This part joins a robot's upper-arm tube to the cast port of its shoulder joint. Distances are in mm from the port's face, positive toward the tube; angles are from the port's index hole.

- Port: 149 outside, with a recess 144 across and 6 deep. Ten M6 threads, 10.6 deep, start at the recess floor on a 128 circle, the first at 18°.
- Index hole: for a radial M3 screw through the port's wall, at −3.
- Tube: starts at 6; 108 outside, bored 102.5 for 23 from its end. It has two countersunk M3 holes at 0° and 180°, 11 from its end.
- A rubber ring, 145.6 bore, 1.8 thick radially and 1.9 wide when free, seals the joint against dust and splashes when squeezed to 1.5 wide on the port's face.
- Wires and their plugs need 80 clear through the middle.
- Worst load: 615 Nm, bending or twisting, when the base's or shoulder's brake catches.
- The screws must be reachable with the tube in place.
- 2,000 a year.

Everything here is round except the holes, so I turn it from 6061-T6, drill it and anodise it. At 2,000 a year that needs no die.

A 143.88 mm spigot centres the part in the recess. The plate is 12 mm thick where ten 6.6 mm holes pass the screws. Their heads lie on the open face beside the tube, where a key reaches them. At 615 Nm the hardest-pulled screw sees 2 × 615 / (10 × 0.064) = 1.9 kN, little for an M6.

A sleeve 102.38 mm across and 22 mm long enters the tube, leaving 0.06 mm all round for adhesive. Bending shears the bond at 615,000 / (π × 51.2² × 22) = 3.4 MPa. Two M3 threads through the 4 mm sleeve wall take the locking screws. The bore stays 94 mm open for the wires.

A step 146 mm across seats the rubber ring, and the rim above it squeezes the ring to 1.5 mm. A radial M3 thread in the spigot takes the index screw.

CAD program (CadQuery, mm):

```python
"""Shoulder flange."""

import math
import cadquery as cq

metric = {2: (0.4, 2.2, 3.8, 1.5), 2.5: (0.45, 2.7, 4.5, 2), 3: (0.5, 3.4, 5.5, 2.5), 4: (0.7, 4.5, 7, 3), 5: (0.8, 5.5, 8.5, 4), 6: (1, 6.6, 10, 5)}
drill_point = 140
bond = 0.06
pilot_play = 0.12
lead_in = 0.5
grease_back = 3
grease_thread = 7.5
ring_t = 1.5
flange_gap = 1.5


class LargePort:
    """The shoulder joint's port: the flange lies in its recess, held by ten M6 screws through plain holes.
    Tightened to 8 Nm, they hold 800 Nm by friction, so a joint's brake slips before they do."""
    r, recess, flange_r, bolt_r = 74.5, 6, 72, 64
    count, screw = 10, 6


upper_r = 54
upper_wall = 3
tube_lap, tube_skim, tube_screw_back = 22, 0.25, 11  # bonded lap
shoulder_flange_t = 6


def polar(r, angle):
    return r * math.cos(math.radians(angle)), r * math.sin(math.radians(angle))


def circle_of(r, count, start=0):
    return [polar(r, start + 360 * k / count) for k in range(count)]


def lean(height, angle):
    return height * math.tan(math.radians(angle))


def port_screws(p):
    """The port's screws lie half a pitch to each side of the index hole."""
    return circle_of(p.bolt_r, p.count, 180 / p.count)


def broken(corners):
    """Corners (r, z) or (r, z, chamfer) as plain points."""
    points = []
    for before, corner, after in zip(corners[-1:] + corners[:-1], corners, corners[1:] + corners[:1]):
        if len(corner) == 2:
            points.append(corner)
        else:
            for other in (before, after):
                share = corner[2] / math.dist(corner[:2], other[:2])
                points.append((corner[0] + (other[0] - corner[0]) * share, corner[1] + (other[1] - corner[1]) * share))
    return points


def turned(corners):
    """A turned shape about the z axis."""
    return cq.Workplane("XZ").polyline(broken(corners)).close().revolve(360, (0, 0, 0), (0, 1, 0))


def drill_depth(d, thread):
    return round(thread + 1.7 * metric[d][0], 2)


def tapped(d, thread):
    """A blind thread from z = 0 downward, with its tapping hole."""
    core_r, depth = (d - metric[d][0]) / 2, drill_depth(d, thread)
    return turned([(0, 0), (d / 2, 0), (d / 2, -thread), (core_r, -thread), (core_r, -depth),
                   (0, -depth - lean(core_r, 90 - drill_point / 2))])


def tube_screws(r, z):
    """Two countersunk screws lock each bonded lap."""
    return cq.Workplane("YZ", origin=(0, 0, z)).circle(1.5).extrude(r, both=True)


def lap_r(r, wall):
    return r - wall + tube_skim - bond


def shoulder_flange_section():
    p, lap, end = LargePort, lap_r(upper_r, upper_wall), shoulder_flange_t + tube_lap
    return [(lap - 4, -p.recess, lead_in), (p.flange_r - pilot_play / 2, -p.recess, lead_in), (p.flange_r - pilot_play / 2, 0.3), (p.r - ring_t, 0.3), (p.r - ring_t, flange_gap),
            (p.r, flange_gap), (p.r, shoulder_flange_t, 1.5), (lap, shoulder_flange_t), (lap, end, lead_in), (lap - 4, end, lead_in)]


grease_hole = (
    tapped(3, grease_thread)
    .rotate((0, 0, 0), (0, 1, 0), 90)
    .translate((LargePort.flange_r, 0, -grease_back))
)

flange = (
    turned(shoulder_flange_section())
    .copyWorkplane(cq.Workplane("XY", origin=(0, 0, shoulder_flange_t)))
    .pushPoints(port_screws(LargePort))
    .hole(metric[LargePort.screw][1])
    .cut(tube_screws(upper_r, shoulder_flange_t + tube_screw_back))
    .cut(grease_hole)
)

result = flange
```
